- Closes the rear of a rover's body against rain, and gives access to two battery packs.
- Datum: middle of the lower rear rail, seen from behind, x to the right.
- Frame: rails at heights 0 and 255 mm and posts at x = ±265 mm take M6 screws along their centre lines. Side panels stand at x = ±280 mm; the frame's top is at 270 mm.
- Packs: 91 × 66 mm in section, centred at x = ±72 mm, undersides at 25 mm. They are lifted 8 mm and drawn out by hand.
- Hatch: 360 × 180 mm, centred at (0, 98), with a foam seal 342 × 162 mm inside. Its lock's tongue reaches x = 177 mm behind the panel.
- Hinges: M4 screws at x = −218 mm, heights 35, 61, 135 and 161 mm.
- Isolator switch: 47 mm neck at (216, 170), four M4 screws on a 50 mm square.
- 60 a year.

Everything this panel carries is screwed on, so it can stay a flat sheet: 2 mm 5052-H32, laser-cut with all its openings and powder-coated. No tool is needed for 60 a year.

It is 559 mm wide, which leaves 0.5 mm to each side panel, and 280 mm high, from 10 mm below the datum to the frame's top. Eight 6.6 mm holes lie on the rail lines, at x = ±110 and ±265 mm.

The battery opening is 330 × 150 mm with 6 mm corner radii. It stays 6 mm inside the foam seal all round. It leaves 47 mm beside each pack for fingers, and the lock's tongue gets 12 mm of sheet to pull on. An opening more than 6 mm larger on any side would run under the seal.

The isolator passes through a 48 mm hole. The M4 holes are 4.5 mm clearance holes, because the hinges and the switch have their own threads.

The model, in CadQuery:

```python
"""Rear panel, seen from behind. The origin is the middle of its lower edge, on the face that meets the frame: y = 10 is the brief's datum. LOW_Z, TOP_Z, FRAME_TOP and PANEL_Z are heights above the ground."""

import cadquery as cq

SIDES = (-1, 1)
CORNERS = [(-1, -1), (1, -1), (-1, 1), (1, 1)]
CLEAR = {3: 3.4, 4: 4.5, 5: 5.5, 6: 6.6, 8: 9}  # ISO 273 medium
BAR = 30
POST_X = 265
LOW_Z = 230
TOP_Z = 485
FRAME_X = POST_X + BAR / 2
FRAME_TOP = TOP_Z + BAR / 2
SHEET, SHEET_R, SEAM = 2, 2, 0.5
PANEL_Z = 220
PANEL_H = FRAME_TOP - PANEL_Z
END_SCREW_X = 110
END_SCREWS = [(s * x, z) for z in (LOW_Z, TOP_Z) for x in (END_SCREW_X, POST_X) for s in SIDES]
HATCH_AT = (0, 108)
HATCH_W = 360
HATCH_H = 180
HATCH_LAP = 15
HATCH_AXIS_X = -HATCH_W / 2 - 8
HATCH_HINGE_Y = 50
HATCH_HINGE_HOLE = (13, 30)
ISOLATOR_AT, ISOLATOR_HOLE, ISOLATOR_PITCH = (216, 180), 48, 50


def square_of(pitch, at=(0, 0)):
    return [(at[0] + sx * pitch / 2, at[1] + sy * pitch / 2) for sx, sy in CORNERS]


def shifted(points, by):
    return [(x + by[0], y + by[1]) for x, y in points]


def hinge_holes(side):
    """Screws of the hatch's hinges, from the hatch's middle: side 1 in the hatch, -1 in the panel."""
    pitch, reach = HATCH_HINGE_HOLE
    return [(HATCH_AXIS_X + side * reach, s * HATCH_HINGE_Y + t * pitch) for s in SIDES for t in SIDES]


opening = (
    cq.Workplane("XY")
    .center(*HATCH_AT)
    .rect(HATCH_W - 2 * HATCH_LAP, HATCH_H - 2 * HATCH_LAP)
    .extrude(SHEET)
    .edges("|Z")
    .fillet(6)
)

panel = (
    cq.Workplane("XY")
    .box(2 * (FRAME_X - SEAM), PANEL_H, SHEET, centered=(True, False, False))
    .edges("|Z")
    .fillet(SHEET_R)
    .cut(opening)
    .faces(">Z")
    .workplane(origin=(0, 0, 0))
    .pushPoints(shifted(END_SCREWS, (0, -PANEL_Z)))
    .hole(CLEAR[6])
    .pushPoints([ISOLATOR_AT])
    .hole(ISOLATOR_HOLE)
    .pushPoints(shifted(hinge_holes(-1), HATCH_AT) + square_of(ISOLATOR_PITCH, ISOLATOR_AT))
    .hole(CLEAR[4])
)

result = panel
```
